A mast carriage is driven by a cross shaft with a pinion at each end. Please design the plate that the shaft's bearings and its gearmotor hang from. Dimensions are from the shaft's axis and the truck's middle.

Both bearings, at y = ±445, have feet 184 x 54 facing up, with two M14 screws 137 apart along x. The gearmotor in the middle has four M10 screws at x = ±55, y = ±82. All feet end 49.2 above the axis, and 2 mm of shims go on top of them. The carriage's cross wall stands 100 ahead of the axis, and its side plates are at y = ±480; both are weldable steel.

At peak thrust each bearing pushes 8 kN along x and pulls 3 kN downward. The motor's reaction is 490 N m. The drive is fitted from below. 20 carriages a year.

Everything hangs from this plate and is put in from below, so the plate itself has to hold the threads; nuts on top would need a second pair of hands. I use S355, 20 mm thick. It holds the M14 screws by 1.25 diameters of thread and the M10 screws by 1.4.

The plate is 960 wide, to meet both side plates, and runs from the cross wall to 100 behind the axis. The bearing feet reach 92 each way, so they are backed over their whole length. Welded along three edges, the plate passes the bearings' thrust directly into wall and sides. Both bearings sit only 35 from a side plate, where it hardly bends.

It is laser-cut, and the eight holes are drilled and tapped. The face isn't machined, because the shims take up what welding leaves.

CAD program (build123d, mm):

```python
"""Carriage deck. The shaft's axis is at x = 620, and +x points ahead; y = 0 is the truck's middle, and z = 0 is the plate's underside, 51.2 above the axis."""

from build123d import *

SIDES = (-1, 1)  # the signs that mirror the holes in x and y
DECK = 20
SLED_Y = 480
SLED_WALL_X = 720
SHAFT_X = 620
PILLOW_Y = 445
PILLOW_BOLTS = 137
REACH_MOTOR_SCREWS = [(u * 55, v * 82) for u in SIDES for v in SIDES]


def outline(*corners, mode=Mode.ADD):
    """A polygon in the sketch; a third number rounds that corner."""
    face = Face(Wire.make_polygon([c[:2] for c in corners]))
    for x, y, radius in (c for c in corners if len(c) > 2 and c[2]):
        face = face.fillet_2d(radius, [face.vertices().sort_by_distance((x, y, 0))[0]])
    add(face, mode=mode)


def panel(x0, x1, y0, y1, radius=0, mode=Mode.ADD):
    outline((x0, y0, radius), (x1, y0, radius), (x1, y1, radius), (x0, y1, radius), mode=mode)


def holes(d, points):
    with Locations(*points):
        Circle(d / 2, mode=Mode.SUBTRACT)


def about(centre, points):
    return [(centre[0] + x, centre[1] + y) for x, y in points]


with BuildPart() as plate:
    with BuildSketch():
        panel(SHAFT_X - 100, SLED_WALL_X, -SLED_Y, SLED_Y)
        holes(14, [(SHAFT_X + u * PILLOW_BOLTS / 2, s * PILLOW_Y) for u in SIDES for s in SIDES])
        holes(10, about((SHAFT_X, 0), REACH_MOTOR_SCREWS))
    extrude(amount=DECK)

result = plate.part
```
